A robot's position encoders are kept alive by a lithium cell on a small circuit board, behind a window in the connector plate. This part closes the window and carries the board, so that a fitter can draw both out to change the cell. The datum is the window's centre, in mm, seen from outside.

- Window: 98 x 44 in a 5 mm plate, with M4 threads at (±56, ±20).
- Board: 92 x 40, on four M3 spacers, 10 long, at (±41, ±15).
- Two more M3 spacers at (−7, ±15) back the board where the cell is pushed in.
- Free plate outside: 65 to each side, 30 up and, at the left end, 60 down.
- Indoors, with coolant mist.
- 800 a year.

The board has to come out with its cover, so the cover is the board's chassis. A flat sheet does this: the spacers stand on its inner side, each held by a screw from outside, and the 92 x 40 board passes the window with 3 and 2 mm round it.

I laser-cut the sheet from 2 mm DC01, tumble it and paint it. The main field is 124 x 54, which overlaps the window by 13 at the ends and 5 above and below, enough for the four M4 holes. Six holes of 3.4 take the spacers' screws. The two near the middle put spacers close to the cell, so pushing it in presses mostly on the cover and bends the board less.

At the left end a strip 15 wide runs on 28 below the main field. There are no bends and no threads, so one cut makes the whole shape.

The model, in CadQuery:

```python
"""Battery cover."""

import cadquery as cq

THIN = 2
CLEAR = {3: 3.4, 4: 4.5, 5: 5.5, 6: 6.6, 8: 9, 10: 11, 12: 13.5}


def corners(dx, dy):
    return [(i * dx / 2, j * dy / 2) for i, j in ((1, 1), (-1, 1), (-1, -1), (1, -1))]


def oblong(width, height, radius, centre=(0, 0)):
    """A plate with rounded corners."""
    return (
        cq.Workplane("XY")
        .center(*centre)
        .box(width, height, THIN, centered=(True, True, False))
        .edges("|Z")
        .fillet(radius)
    )


BATTERY_COVER = (124, 54)
BATTERY_SCREWS, BATTERY_STRIP = corners(112, 40), (15, 82, 3, (-54.5, -14))
BOARD_HOLES = corners(82, 30)
BOARD_RESTS = [(-7, side * 15) for side in (1, -1)]  # they back the board where its cell is pushed in


result = (
    oblong(*BATTERY_COVER, 3)
    .union(oblong(*BATTERY_STRIP))
    .faces(">Z")
    .workplane(origin=(0, 0, THIN))
    .pushPoints(BATTERY_SCREWS)
    .hole(CLEAR[4])
    .faces(">Z")
    .workplane(origin=(0, 0, THIN))
    .pushPoints(BOARD_HOLES + BOARD_RESTS)
    .hole(CLEAR[3])
)
```
